The upper frame of a rover's hull is a welded ring of tubes. This one closes the ring at the front or the rear.

Datum: one upper corner node; x along this tube, y toward the rover's end, z up.

1. The second node is at x 990; the joint there is the mirror image.
2. From each node a 38 mm tube runs level in −y. Another 38 mm tube falls along (55, 150, −218) at the first node. These two are 6061 and already mitred together, with a vent hole under the joint with this tube, which lets the hot gas out during welding.
3. Deck and panel rims are cut to lie against a 38 mm round.
4. Someone may lean on the middle with 500 N.
5. Outdoors, wet. Joints are permanent. 20 a year.

The rims fix the outside at 38 mm, so the wall is what I choose. With 3 mm of 6061-T6 the section modulus is 2,680 mm³. Leaning gives at most 500 × 990 / 4 = 124 N m, or 46 MPa at mid-span, and half that at welded ends.

Each end has to fit two tubes at once, so it gets two saddles. A 38 mm hole saw cuts one along the level tube and one along the falling tube, each to 11 mm past the node. Before that the tube is sawn square 7.6 mm short of each node, which trims the thin ears the saddles would leave. That makes it 975 mm long.

Saw and hole saw need only a simple angle jig, which suits 20 a year. The tube is painted after the hull is welded.

CAD program (FreeCAD, mm):

```python
"""End tube. The origin is a node and x runs along the tube, but y points away from the rover's end: the brief's datum turned half round about z."""

import math
import FreeCAD as App
import Part
from FreeCAD import Vector


def tan(angle):
    return math.tan(math.radians(angle))


X, Y = Vector(1, 0, 0), Vector(0, 1, 0)
DRILL_POINT = 59  # half the angle of a drill's point
FRAME = 76
FRAME_Z = 630
FRAME_TOP = FRAME_Z + FRAME
TUBE = 38
TUBE_WALL = 3
TOP_X = 495
TOP_Y = 945
TOP_Z = 924
TOP_NODE, FOOT_NODE = Vector(TOP_X, -TOP_Y, TOP_Z), Vector(440, -1095, FRAME_TOP)
DROP = FOOT_NODE - TOP_NODE


def saw(node, axis, out, d, past):
    """A hole saw's cut along another tube's axis, to a depth past the node. Its profile starts on the side facing out of the end tube."""
    side = (X - axis * axis.x) * out
    side.normalize()
    top, bottom = node + axis * 60, node - axis * past
    point = bottom - axis * (d / 2 / tan(DRILL_POINT))
    profile = Part.makePolygon([top, top + side * (d / 2), bottom + side * (d / 2), point, top])
    return Part.Face(profile).revolve(node, axis, 360)


CORNER_WAY = Vector(DROP).normalize()
PAST_NODE = 11

length = 2 * TOP_X
trim = 0.2 * TUBE  # the thin ears are trimmed
start = Vector(trim, 0, 0)
tube = Part.makeCylinder(TUBE / 2, length - 2 * trim, start, X)
tube = tube.cut(Part.makeCylinder(TUBE / 2 - TUBE_WALL, length - 2 * trim, start, X))

for x, s in ((0, -1), (length, 1)):
    for axis in (Y, Vector(s * CORNER_WAY.x, CORNER_WAY.y, CORNER_WAY.z)):
        tube = tube.cut(saw(X * x, axis, s, TUBE, PAST_NODE))

result = tube
Part.show(result)
```
